A cable conduit leaves a robot's turning column and needs a firm hold at the start of its loop. Datum: midway between two M6 threads in a flat vertical face of the column. The threads are 22 mm apart on a level line and 13 mm deep.

- Conduit: Ø24, corrugated, running level and parallel to the face. Its centre is 115 mm above the datum, 38 mm toward the rear and 6 mm out from the face's plane.
- The conduit must be free to slide and twist a little.
- A pressure vessel stands behind: from 80 mm above the datum upward, nothing may reach more than 26 mm behind the face's plane.
- Another clamp starts 23 mm in front of the front thread.
- A hand pull of 200 N on the conduit, in any direction.
- Splashed with coolant; 400 a year.

A foot, a stem and an eye in different directions suit a small sand casting in A356; bent from sheet, the eye would be a second piece.

The stem is 12 mm thick and 25 mm wide, and leans back at the top to meet the eye. A 200 N pull square to it acts 81 mm above the stem's foot: 16 N m on 600 mm³ gives 27 MPa, so the section is ample.

The eye is 20 mm long and Ø42 outside, with a bore of 24.5 mm. That leaves the conduit 0.5 mm of play and a wall of almost 9 mm. It reaches 15 mm behind the face's plane, clear of the vessel. The foot widens to 42 mm round the two screws and is milled flat. Milled seats leave 10.5 mm under the screw heads. Paint finishes the rest.

A smooth bore holds nothing lengthwise: a 200 N pull along it would draw the conduit out of the eye. The conduit's designer is therefore asked to let its end stand 15 mm through, and to clamp a split collar of Ø32 that holds 200 N into the corrugations on each side, 3 mm off the eye. That leaves the conduit 3 mm of slide either way. The stem's top meets the eye's front 20 mm below the bore's centre, and so clears the front collar by 4 mm; 5 mm higher, it would jam the collar. The neck there is 12 mm square, and 200 N at 29 mm on its 288 mm³ gives 20 MPa. The bore's mouths are rounded to 2 mm, since the conduit rubs there as it slides and bends away, and sharp edges would cut into it. Outside the rounding, a collar still bears on a ring 1.6 mm wide.

The model, in CadQuery:

```python
"""Conduit bracket. The brief's datum lies at (-113, -105, 192); z is up, -x is toward the rear, and -y points out of the column's face."""

import cadquery as cq

CLEAR = {6: 6.6}

LEDGE_Y = -105
BRACKET_SCREWS = [(x, 0) for x in (-11, 11)]  # about the datum
CONDUIT_D = 24
BRACKET_T, BRACKET_GRIP = 12, 10.5
EYE = (-151, LEDGE_Y - BRACKET_T / 2, 307)
EYE_D, EYE_WIDTH = 42, 20
MOUTH_R = 2  # on both mouths of the bore, where the conduit rubs

x, y, z = EYE
# the stem's top runs straight into the eye, 4 below the conduit's front collar
outline = [(-134, 181), (-92, 181), (-92, 206), (-100, 226), (-100, 276), (x - 9, z - 15), (x - 9, z - 25), (-125, 266), (-125, 226), (-134, 206)]
stem = cq.Sketch().polygon(outline + outline[:1]).vertices().fillet(3.5)
skin = cq.Workplane("XZ", origin=(0, y, 0)).placeSketch(stem).extrude(BRACKET_T / 2, both=True, taper=2)

eye = (
    cq.Workplane("XZ", origin=EYE)
    .polyline([
        (-EYE_WIDTH / 2 - 1, 0),
        (-EYE_WIDTH / 2, -EYE_D / 2 + 2),
        (-EYE_WIDTH / 2 + 2, -EYE_D / 2),
        (EYE_WIDTH / 2 - 2, -EYE_D / 2),
        (EYE_WIDTH / 2, -EYE_D / 2 + 2),
        (EYE_WIDTH / 2 + 1, 0),
    ])
    .close()
    .revolve(360, (0, 0, 0), (1, 0, 0))
)
skin = skin.union(eye)

# Screw seats and screw holes
piece = (
    skin.copyWorkplane(cq.Workplane("XZ", origin=(-113, LEDGE_Y - BRACKET_T, 192)))
    .pushPoints(BRACKET_SCREWS)
    .cboreHole(CLEAR[6], 13, BRACKET_T - BRACKET_GRIP)
)

# Conduit bore
bore = cq.Workplane("YZ", origin=EYE).circle((CONDUIT_D + 0.5) / 2).extrude(EYE_WIDTH / 2 + 2, both=True)
piece = piece.cut(bore)
piece = (
    piece.edges()
    .filter(lambda e: e.geomType() == "CIRCLE" and abs(e.radius() - (CONDUIT_D + 0.5) / 2) < 0.01)
    .fillet(MOUTH_R)
)

result = piece
```
